- Closes the right wheel bay of a 2.5 kg robot vacuum over a swinging drive arm; dust and damp.
- Datum: robot centre, floor; x right, y forward, mm.
- Chassis joint at z 25.9. Bosses 6.4 across, for 2.9 thread-forming screws, stand 1.5 above it at (84.8, 31), (112, −42.8), (122.5, 47.8).
- Arm pivot: y 53.6, z 25.9. Journals 28.4 across (x 87–92) and 8 (x 114–117.5), half in the chassis.
- Wheel: 65 × 18, x 116–134, axle at y 0, z 32.5; the arm must stop there and after dropping 30°. Its case, radius 15.4 about axle and pivot, fills x 92–114.
- A lug on the arm, x 96–110, 3.4 thick, rises 32 from the pivot, leaning 22° forward. A 13 N spring runs from it to a peg at x 108.5, y −4.75, z 55.6; its end loop, 6.5 across in 0.8 wire, reaches back to y −8.
- A microswitch (two 2 mm holes, 6.5 apart) senses the dropped lug.
- Deck underside: z 68.
- Wheel load 12 N; 60,000 a year.

Height decides the arch. The wheel's top is at 65 and the deck at 68, so the arch is 1.3 thick and leaves the tyre 1.6. Walls elsewhere are mostly 2.5, in moulded ABS.

The joint runs through the pivot, so the arm is laid in and this piece caps both journals. Cups over the chassis bosses locate it. The two nearest the pivot have 0.22 of play and the far one 0.6, so they don't fight.

A rib under the roof meets the gear case directly above the axle and forms the upper stop. The lug passes through a slot whose rear end is the lower stop, and the switch sits on two pegs behind it.

The spring pulls all its life, so its peg is short and stands on a broad pedestal. 13 N × 4.4 mm on a root of about 8.9 × 4.2 gives some 2 MPa, low enough for ABS not to creep much. A window under the peg's head lets the mould form it without a slide.

The model, in build123d:

```python
"""Right wheel housing."""

from math import atan2, cos, degrees, hypot, radians, sin, tan
from build123d import *

WALL, THIN = 2.5, 2  # main shells; small housings and ducts
DRAFT = 0.6  # least draft, degrees
SHUT = 4  # draft of edges along which a mould's halves shut on each other, degrees
BOSS = 6.4
CLEAR = 3.2
LEAD_IN = 0.3  # least chamfer on bores and shafts
BODY_R, BUMPER_R, HEIGHT = 159, 163, 78
BOARD_Z = 56
WHEEL_D = 65
STAGES = [(0.5, 12, 36), (0.5, 12, 36), (0.6, 12, 32), (0.8, 12, 30)]  # module, pinion, wheel: 60 to 1
CASE_X, CASE_R, CASE_SPLIT, CASE_W = 92, 15.4, 18.2, 22
SLEEVE_D = 28.4
TRUNNION_D = 8
ARM_TILT, DROP = 7, 30
LUG_R, LUG_T, LUG_LEAN = 32, 3.4, 22  # the spring's lever, which leans forward at ride height
BAY_Y, BAY_OUT, ROOF_Z, ARCH_Z, ARCH_T = (-34.5, 39.5), 136, 48.7, 66.6, 1.3
HOUSING_SCREWS, HOUSING_TIES = [(84.8, 31), (112, -42.8), (122.5, 47.8)], [(6, 0), (0, 7), (0, -7)]
SPIGOT, SPIGOT_PLAY = 1.5, (0.22, 0.6, 0.22)  # the screw bosses enter the housing's ears; those beside the pivot locate it
SPRING_REAR, WHEEL_SPRING, SPRING_PEG, PEG_HEAD = -8, (6.5, 0.8), 4, (2, 1.8)
MICRO = (12.8, 6.5, 5.8)
MICRO_HOLES = 6.5
MICRO_HOLE_BACK = 4.7
PLUNGER = 2.2
MICRO_PRESS = 1.4
AXLE_Z = WHEEL_D / 2
CENTRES = [sum(m * (a + b) / 2 for m, a, b in STAGES[:k]) for k in range(len(STAGES) + 1)]
ARM = CENTRES[-1]
PIVOT_Y, PIVOT_Z = ARM * cos(radians(ARM_TILT)), AXLE_Z - ARM * sin(radians(ARM_TILT))
BAY_IN, BAY_MID, BAY_NOSE = CASE_X - 0.4, CASE_X + CASE_W + 0.4, PIVOT_Y + CASE_R + 0.8
SPRING_X = CASE_X + CASE_SPLIT - LUG_T / 2
SPRING_Z = PIVOT_Z + LUG_R * cos(radians(LUG_LEAN))
PEG_Y = SPRING_REAR + WHEEL_SPRING[0] / 2
SIDES = (1, -1)
ADD, CUT, KEEP = Mode.ADD, Mode.SUBTRACT, Mode.INTERSECT


def lean(height, angle=DRAFT):
    return height * tan(radians(angle))


def dropped_lug(z):
    """The y of the lug's rear face when the wheel hangs right down."""
    back = DROP - LUG_LEAN
    return PIVOT_Y - lean(z - PIVOT_Z, back) - LUG_T / 2 / cos(radians(back))


DROP_SWITCH = (CASE_X + MICRO[0] / 2, dropped_lug(ROOF_Z + WALL + MICRO[2] / 2) + MICRO_PRESS - PLUNGER, ROOF_Z + WALL)


def rect(x0, x1, y0, y1, r=0):
    with BuildSketch() as sketch, Locations(((x0 + x1) / 2, (y0 + y1) / 2)):
        RectangleRounded(abs(x1 - x0), abs(y1 - y0), r) if r else Rectangle(abs(x1 - x0), abs(y1 - y0))
    return sketch.sketch


def panel(w, h, r=0, at=(0, 0)):
    return rect(at[0] - w / 2, at[0] + w / 2, at[1] - h / 2, at[1] + h / 2, r)


def circles(d, *points):
    with BuildSketch() as sketch, Locations(*(points or [(0, 0)])):
        Circle(d / 2)
    return sketch.sketch


def polygon(*points, r=0):
    """r rounds all corners; a third number rounds its own corner."""
    with BuildSketch() as sketch:
        Polygon(*[p[:2] for p in points], align=None)
        for x, y, radius in (p for p in points if len(p) == 3):
            fillet(sketch.vertices().sort_by_distance((x, y, 0))[0], radius)
        if r:
            fillet(sketch.vertices(), r)
    return sketch.sketch


def slot(a, b, width):
    with BuildSketch() as sketch, Locations(((a[0] + b[0]) / 2, (a[1] + b[1]) / 2)):
        SlotCenterToCenter(hypot(b[0] - a[0], b[1] - a[1]), width, rotation=degrees(atan2(b[1] - a[1], b[0] - a[0])))
    return sketch.sketch


def at_height(shapes, z):
    """Those edges or faces that lie level at this height."""
    return shapes.filter_by(lambda s: all(abs(v.Z - z) < 1e-4 for v in s.vertices()))


def rounded(body, root, tip):
    """Rounds the top edges of a body that stands on z = 0, and blends its foot into the face under it."""
    with BuildPart() as part:
        add(body)
        if tip:
            fillet(part.edges().group_by(Axis.Z)[-1], tip)
        if root:
            extrude(circles(4 * BUMPER_R), -1)
            fillet(at_height(part.edges(), 0).sort_by(SortBy.LENGTH)[:-1], root)
            split(bisect_by=Plane.XY)
    return part.part


def pad(sketch, start, end, draft=DRAFT, mode=ADD, plane=Plane.XY, root=0, tip=0):
    """Extrudes a sketch from start to end along the plane's normal; it narrows toward end by the draft. root and tip are fillets at start and at end."""
    body = extrude(sketch, abs(end - start), dir=(0, 0, 1), taper=draft, mode=Mode.PRIVATE)
    body = rounded(body, root, tip) if root or tip else body
    add(plane.offset(start).location * (body if end > start else body.mirror(Plane.XY)), mode=mode)


def pocket(sketch, start, end, draft=DRAFT, plane=Plane.XY, tip=0):
    pad(sketch, start, end, draft, CUT, plane, tip=tip)


def holes(d, points, start, end, plane=Plane.XY):
    pocket(circles(d, *points), start, end, 0, plane)


def turned(*points, mode=ADD):
    """Revolves a section of (radius, z) corners about z."""
    add(revolve(Plane.XZ * polygon(*points), Axis.Z, mode=Mode.PRIVATE), mode=mode)


def bores(d, points, mouth, end, cone=LEAD_IN, plane=Plane.XY):
    """Straight holes for pins and shafts, with a lead-in."""
    way = 1 if end > mouth else -1
    with Locations(*[plane.location * Location(p) for p in points]):
        turned((0, mouth), (d / 2 + cone, mouth), (d / 2, mouth + way * cone), (d / 2, end), (0, end), mode=CUT)


def trunnion_bores():
    """Half in the chassis and half in the housing, and eased at the split, so that no edge bears on the journals."""
    side_view = Plane.YZ.shift_origin((0, PIVOT_Y, PIVOT_Z))
    with BuildPart() as body:
        for d, start, end in ((SLEEVE_D, BAY_IN - 5.2, BAY_IN + 1), (TRUNNION_D, BAY_MID - 1, BAY_MID + 4)):
            r = d / 2 + 0.1
            pad(circles(2 * r) + polygon((r + 0.4, 0), (0, r - 0.4), (-r - 0.4, 0), (0, 0.4 - r)), start, end, 0, plane=side_view)
    return body.part


def switch_holes(front):
    """The two mounting holes of a microswitch whose plunger leaves this point toward +y."""
    return [(front[0] + way * MICRO_HOLES / 2, front[1] - MICRO_HOLE_BACK) for way in SIDES]


def housing_body(grow):
    """The room under the wheel housing's roof and arch, or with grow its outside."""
    rear, front = BAY_Y
    with BuildPart() as body:
        pad(rect(rear - grow - 0.01, front + grow + 0.01, -10, ARCH_Z + min(grow, ARCH_T), 24 + min(grow, ARCH_T)), BAY_IN, BODY_R, 0, plane=Plane.YZ)
        pad(rect(BAY_MID - 0.5 - min(grow, THIN), BAY_OUT + grow, rear - grow, front + grow, 1 + grow / 2), PIVOT_Z, HEIGHT, mode=KEEP)
        pad(rect(BAY_IN - grow, BAY_MID + grow, rear - grow, BAY_NOSE + grow, 1 + grow / 2), PIVOT_Z, ROOF_Z + grow)
    return body.part


def under_peg_head():
    """A window in the roof, through which the mould forms the underside of the spring peg's head."""
    (wide, reach), rear, head = PEG_HEAD, PEG_Y - SPRING_PEG / 2, SPRING_Z + 0.7
    flare = lean(head - ROOF_Z, SHUT) + 0.1
    with BuildPart() as body:
        pad(rect(SPRING_X - wide / 2 - flare, SPRING_X + wide / 2 + flare, rear - reach - flare, PEG_Y), ROOF_Z, head, SHUT)
        pad(rect(BAY_IN, BAY_OUT, BAY_Y[0], rear + 0.1), ROOF_Z, head, mode=KEEP)
    return body.part


roof, seat, half, cups = ROOF_Z + WALL, SPRING_Z - 0.6, SPRING_PEG / 2, PIVOT_Z + SPIGOT
with BuildPart() as part:
    add(housing_body(WALL))
    for (x, y), (dx, dy), play in zip(HOUSING_SCREWS, HOUSING_TIES, SPIGOT_PLAY):
        pad(slot((x, y), (x + dx, y + dy), BOSS + 3.6), PIVOT_Z, cups + WALL)
        bores(BOSS + play, [(x, y)], PIVOT_Z, cups, 0.4)
    add(housing_body(0), mode=CUT)
    pad(rect(BAY_IN - 1, BAY_MID - 2, -0.9, 0.9), ROOF_Z, AXLE_Z + CASE_R, 0)  # upper stop
    # The spring's rear hook lies on a pedestal that is tied to the arch, round a short peg with a head
    pad(rect(SPRING_X - 4.5, BAY_MID - 1.5, PEG_Y - half - 0.1, PEG_Y + half + 0.1), roof, seat)
    pad(panel(SPRING_PEG, SPRING_PEG, 1, (SPRING_X, PEG_Y)), seat, SPRING_Z + 2.2, 0)
    pad(rect(SPRING_X - PEG_HEAD[0] / 2, SPRING_X + PEG_HEAD[0] / 2, PEG_Y - half - PEG_HEAD[1], PEG_Y), SPRING_Z + 0.7, SPRING_Z + 2.2, 0)
    add(under_peg_head(), mode=CUT)
    pad(circles(1.9, *switch_holes(DROP_SWITCH)), roof, roof + 4, 0)
    pad(rect(BAY_IN + 5, BAY_IN + 6.6, BAY_Y[0] + 4, 8), roof, BOARD_Z + 7)  # it keeps leads off the spring
    # Slot for the lug; its rear end is the lower stop
    pocket(polygon((dropped_lug(ROOF_Z), ROOF_Z), (BAY_NOSE - 0.5, ROOF_Z), (BAY_NOSE - 0.4, roof), (dropped_lug(roof), roof)), CASE_X + 3.4, CASE_X + CASE_SPLIT + 0.6, 0, Plane.YZ)
    add(trunnion_bores(), mode=CUT)
    holes(CLEAR, HOUSING_SCREWS, cups, cups + WALL)

result = part.part
```
